Where a polished steel column passes through the top of a painted case, we need a neat ring that closes the gap and keeps the column off the sheet's edge.

The column is 25.0 mm across and slides 45 mm through the ring. A keyway 4 mm wide and 1.5 mm deep runs along its back, and passes through the ring when the column is up. It is guided by a socket below, so the ring carries no load and must not bind. The sheet is 1 mm steel with a 27.8 mm hole, and its place relative to the column may be out by a tenth or so. The socket's top is 6 mm below the sheet's upper face.

The ring goes in from above before the column does, and nobody can reach the underside afterwards. Ethanol wipes and solvent drips are normal. 1,000 a year.

Acetal slides well on polished steel, bears the ethanol and is springy enough to snap in under a press. At 1,000 a year it is turned from rod.

The bore is 25.2 mm, 0.1 mm clear of the column all round but at the keyway. The ring doesn't close that: with the column up, an opening 4 mm wide and 1.6 mm deep is left at the back, and a drip there runs on down the groove into the socket. A tongue on the ring would jam where the groove ends, so it is the column that must change: in place of the keyway, two blind holes 4 mm across, 1.5 mm deep and 45 mm apart, for the tip of the screw that clamps it in the socket. With the column up, one hole is below the ring and the other above it; with the column down, both are below. The screw must then be backed off two turns before the column slides, and no longer keeps it from turning on the way. The neck is 27.5 mm in the 27.8 mm hole, so the ring can shift 0.15 mm and centre itself on the column.

Below the sheet, a barb of 28.4 mm holds it. Pushing it through squeezes the ring by 0.6 mm in diameter, about 2%. A taper down to 26.9 mm leads it in. The ring is closed, so this is no push for a thumb: the neck's 5 mm² of acetal at 2,800 MPa and 2.1% pulls about 295 N round the ring, which is 1.9 kN outward in all, and on the 18° taper with friction of 0.2 that takes about 1 kN. The flange adds to it. Press the ring in before the sheet goes on the case, with the sheet backed up from below by a ring of 30 mm bore, or it will dent. The barb's shoulder is 1.3 mm down, which leaves 0.3 mm for paint and tolerance. The neck ends 4 mm down, 2 mm above the socket. A 35 mm flange, 3.5 mm high, covers the hole.

CAD program (CadQuery, mm):

```python
"""Collar."""

import cadquery as cq

COLUMN_D = 25
COLLAR_BORE = COLUMN_D + 0.2
COLLAR_D, COLLAR_H, COLLAR_HOLE = 35, 3.5, 27.8
NECK_R = COLLAR_HOLE / 2 - 0.15
COLLAR = [(NECK_R - 0.3, -4), (NECK_R + 0.45, -1.7), (NECK_R + 0.45, -1.3), (NECK_R, -1.3), (NECK_R, 0),  # a barb under the cover
          (COLLAR_D / 2, 0), (COLLAR_D / 2, COLLAR_H - 0.5), (COLLAR_D / 2 - 0.5, COLLAR_H)]
profile = [(COLLAR_BORE / 2, -4), *COLLAR, (COLLAR_BORE / 2, COLLAR_H)]

result = cq.Workplane("XZ").polyline(profile).close().revolve(360, (0, 0), (0, 1))
```
